- Needed: 100,000 a year of the sprung follower that holds a switch toggle at I, off and II.
- Datum: the toggle's axis. Distances run along the follower's travel; brackets give the offset sideways.
- Cam, 7.3 mm wide: crests of 1 mm radius about 9.8 (-0.5) and 9.3 (+2.2) mm. At off the follower rests between them at (+1.3).
- Guides, centred on (+0.4): case walls 15.9 mm apart, each with a track 1.4 mm wide and 2.7 mm high, from 11.5 to 17.1 mm. A post 4.4 mm wide starts at 25.5 mm; its foot starts at 22.5 mm.
- Spring: 5.1 mm outside diameter, between 13 mm and the post. It gives 30 N at off, 33 N at most.
- Travel from off: 3 mm inward, 0.8 mm outward.
- At I, 1.25 mm inward, a toggle plate of 12.3 mm radius passes. It lies 3.8 to 5.1 mm from mid-depth.
- Indoors, PTFE grease, 3,000 changeovers.

The cam pushes the nib sideways as well as back, so the plunger is guided at both ends.

- **Guides:** in front, two fins form a 1.6 mm groove over each 1.4 mm track. Behind, a fork with a 4.6 mm slot straddles the 4.4 mm post. The fins and fork are 15.5 mm across, which leaves 0.2 mm at each wall.
- **Nib:** a 1 mm radius with 30° flanks settles between the crests and can climb out either way. It sits 0.9 mm off the barrel's axis, to meet the cam at +1.3 mm.
- **Barrel:** 7.4 mm outside. Its bore is about 5.3 mm and houses the spring, with about 1 mm of wall.
- **Notch:** the fins start at 13.3 mm and reach 12.05 mm at I, inside the plate's 12.3 mm. A 1 mm notch clears it.
- **Making:** injection-moulded acetal, which slides well in grease. Bore, grooves and fork all run lengthwise, so the mould needs no side cores.

The nib bears an estimated 85 MPa on the crests; its wear is to be tested.

CAD program (build123d, mm):

```python
"""Detent plunger. Its z runs from the toggle's axis along the travel.

x runs parallel to that axis from mid-depth, with the toggle's plate at -x; y = 0 is the barrel's axis, at the brief's (+0.4).
"""

from math import cos, radians, sqrt, tan
from build123d import *

DRAFT, PLAY = 0.5, 0.2
MODULE = 17.9
FLOOR = 1
RIB = 1.2
CEILING = MODULE - FLOOR
MIDDLE = MODULE / 2
PLATE_Z = 12.8
PLATE_T = 1.2
DETENT_ASIDE = 0.4
NIB_SLOPE, NIB_R, NIB_ASIDE, CAM_R = 30, 1, 1.3, 1
CREST_II = (9.3, 2.2)
NIB = CREST_II[0] + sqrt((NIB_R + CAM_R) ** 2 - (CREST_II[1] - NIB_ASIDE) ** 2) - NIB_R / cos(radians(NIB_SLOPE))
BARREL, BORE_FLOOR, FORK, SPRING_POST, TAIL = 13.3, 13, 20.2, 25.5, 28.4
BARREL_D, FORK_W, GROOVE, PLUNGER_H = 7.4, 7, 1.6, CEILING - FLOOR - 2 * PLAY
DETENT_SPRING = dict(wire=0.75, outer=5.1, active_coils=11, free_length=21.1, fitted_length=SPRING_POST - BORE_FLOOR)


def drafted(sketch, start, end, widen=False):
    """The sketch extruded from one height to another, narrowing by the draft as it goes."""
    way, solids = Vector(0, 0, end - start), []
    for face in sketch.faces():
        prism = Solid.extrude(Pos(Z=start) * face, way)
        sides = [f for f in prism.faces() if abs(f.normal_at().Z) < 0.5]
        solids.append(prism.draft(sides, Plane((0, 0, start), z_dir=way), -DRAFT if widen else DRAFT))
    return solids


def rib(x0, x1, y0, y1, end, start=FLOOR):
    """A drafted block that stands on, or hangs from, the height start."""
    return drafted(Pos((x0 + x1) / 2, (y0 + y1) / 2) * Face.make_rect(abs(x1 - x0), abs(y1 - y0)), start, end)[0]


def rib_pairs(rows, start=FLOOR):
    return [rib(s * x0, s * x1, *rest, start) for x0, x1, *rest in rows for s in (-1, 1)]


def boss(at, d, end, start=FLOOR):
    return drafted(Pos(*at) * Face(Wire.make_circle(d / 2)), start, end)[0]


def cut(solids):
    add(solids, mode=Mode.SUBTRACT)


def mirrored(points):
    return [(-x, y) for x, y in points[::-1]]


half, cheek, plate = PLUNGER_H / 2, FORK_W / 2, MIDDLE - PLATE_Z
with BuildPart() as plunger:
    add([rib(-half, half, -cheek, cheek, TAIL, FORK), boss((0, 0), BARREL_D, TAIL, FORK)])
    cut([rib(-MODULE, MODULE, RIB - cheek, cheek - RIB, FORK + RIB, TAIL), *rib_pairs([(3.8, 5.2, -FORK_W, FORK_W, FORK + 2 * RIB)], TAIL)])
    add([rib(-half, half, s * GROOVE / 2, s * (GROOVE / 2 + RIB), BARREL, FORK) for s in (-1, 1)])  # fins astride the tracks
    chamfer(plunger.edges().group_by(Axis.Z)[0].filter_by(Axis.Y), RIB)
    cut(rib(plate - PLATE_T - 0.3, plate + 0.3, -cheek, cheek, BARREL + 1, BARREL))  # clears the toggle's plate at I
    with BuildSketch(Plane.YZ * Pos(NIB_ASIDE - DETENT_ASIDE, 0)) as wedge:
        flank = [(FORK_W, NIB + FORK_W * tan(radians(NIB_SLOPE))), (FORK_W, TAIL)]
        Polygon((0, NIB), *flank, *mirrored(flank), align=None)
        fillet(wedge.vertices().sort_by(Axis.Y)[0], NIB_R)
    add(extrude(amount=BARREL_D, both=True, mode=Mode.PRIVATE) & boss((0, 0), BARREL_D, NIB, FORK))
    cut(boss((0, 0), DETENT_SPRING["outer"] + 2 * PLAY, BORE_FLOOR, TAIL))

result = plunger.part
```
